Each end of a bellows cover turns inward in a flap, and needs a stiff frame inside it that clamps the cloth to whatever the cover is fixed to.

Datum: y from the slide's centre line, z from its underside. The cover's outer faces are at y ±84.5 and z 74, its lower hem at z 29, and the cloth is 0.3 mm thick. The mating parts have 3.4 mm holes at y/z ±75.5/44 and ±28/66; their screws are M3 and reach 2.7 to 3.2 mm past the cloth. They can't be held from inside the folds.

Rails and end stops pass through the frame: keep y ±66 free up to z 55. The frame's thickness adds to the cover's closed length, so keep it low. Its load is the cover's own pull. 1,200 a year.

Thin, flat and tapped points to steel sheet. In 3 mm DC01 an M3 thread has six turns, enough for the pull of a cover, and no nuts are needed inside the folds. Aluminium would want more thickness for the same thread, and that would be lost from the closed length twice per cover.

The outline is the cover's less one cloth thickness: ±84.2 wide and up to z 73.7, so the flap wraps it without a step. The opening is ±66.5 wide and reaches z 57, with corners of 4.5 radius. That leaves legs 17.7 wide and a top bar 16.7 high, with the screws near their middle. The opening's round corners reach 0.2 mm into the corners of the free space, at y ±66 and z 55. Nothing passes there: the rails reach only z 37.5, and the end stops y 45 and z 51. But the brief wants that space free, and as drawn the frame misses it: the corners must come down to 3.5 radius, which clears it by 0.1 mm, and those of the flap's opening with them.

It is open at the bottom, so it can drop into the cover from below. It is laser cut, drilled and tapped in a jig, and blackened.

The model, in build123d:

```python
"""End frame. Inside the cuff at each end of a bellows: its screws clamp the flap."""

from build123d import *

WIDTH = 170
HEIGHT = 75
SIDE = WIDTH / 2
BASE_H = 28
HEM_Z = BASE_H + 1
WAY_R = 4.5
CLOTH_T = 0.3
COVER_Y, COVER_Z = SIDE - 0.5, HEIGHT - 1  # the ridges stay clear of a load that overhangs the carriage
FRAME_T, WINDOW_Y, WINDOW_Z = 3, 66.5, 57
FRAME_SCREWS = [(-75.5, 44), (-28, 66), (28, 66), (75.5, 44)]


def on_face(points, x, way):
    """Places (y, z) on a face across the slide at x that looks along way."""
    return [Plane((x, y, z), z_dir=(way, 0, 0)).location for y, z in points]


def rounded_outline(plane, outline):
    """A sketch from corners (u, v, radius)."""
    with BuildSketch(plane) as sketch:
        Polygon(*[p[:2] for p in outline], align=None)
        for u, v, r in outline:
            if r:
                fillet(sketch.vertices().sort_by_distance((u, v, 0))[0], r)
    return sketch.sketch


def window(z):
    """The opening of the frames and of the flaps that they clamp, with the slide's underside at z."""
    return [(-WINDOW_Y, z, 0), (WINDOW_Y, z, 0), (WINDOW_Y, z + WINDOW_Z, WAY_R), (-WINDOW_Y, z + WINDOW_Z, WAY_R)]


def frame_outline(y, top):
    return [(-y, HEM_Z, 0), (-WINDOW_Y, HEM_Z, 0), *reversed(window(0)[2:]), (WINDOW_Y, HEM_Z, 0), (y, HEM_Z, 0), (y, top, 0), (-y, top, 0)]


with BuildPart() as frame:
    extrude(rounded_outline(Plane.YZ, frame_outline(COVER_Y - CLOTH_T, COVER_Z - CLOTH_T)), amount=FRAME_T / 2, both=True)
    with Locations(*on_face(FRAME_SCREWS, FRAME_T / 2, 1)):
        Hole(1.5)

result = frame.part
```
